- One of a pair by which a worker steadies a field machine, or pushes it when its battery is flat.
- Datum: the flat on a steel hub, to which the handle is welded; distances along the flat's normal.
- The middle of the hand should be 270 to 290 mm out and 70 to 80 mm to one side, with the grip leaning 35 to 40 degrees from the normal.
- A rubber grip for 22 mm tube covers the last 115 mm. A clamp-on switch, 14 mm wide and bored 22.2 mm, may stand next to it on a straight length.
- Load: 200 N on the grip, in any direction.
- Outdoors, wet hands.
- 300 a year.

The grip and switch fix the outside at 22 mm, so only the wall and the path are open. One bend is enough: 155 mm straight from the hub, 38 degrees at a 66 mm radius, then 158 mm straight. The last length holds the grip's 115 mm and the switch's 14 with some to spare. The radius is three times the tube's diameter, which bends without a special mandrel.

The end is about 339 mm from the weld, so 200 N makes 68 N m there. A 3 mm wall gives 753 mm³ of section modulus and 90 MPa, well under the 235 MPa of S235 and with margin for the weld.

Both ends are cut square. The same piece serves left and right, turned on its hub, and is painted once it is welded.

CAD program (CadQuery, mm):

```python
"""Handle."""

import math

import cadquery as cq

HANDLE_D, HANDLE_WALL, HANDLE_STEM, HANDLE_R, HANDLE_BEND, HANDLE_REACH = 22, 3, 155, 66, 38, 158


def bend_point(angle):
    a = math.radians(angle)
    return (HANDLE_R * (1 - math.cos(a)), HANDLE_STEM + HANDLE_R * math.sin(a))


path = (
    cq.Workplane("XZ")
    .lineTo(0, HANDLE_STEM)
    .threePointArc(bend_point(HANDLE_BEND / 2), bend_point(HANDLE_BEND))
    .polarLine(HANDLE_REACH, 90 - HANDLE_BEND)
)

handle = (
    cq.Workplane("XY")
    .circle(HANDLE_D / 2)
    .circle(HANDLE_D / 2 - HANDLE_WALL)
    .sweep(path)
)

result = handle
```
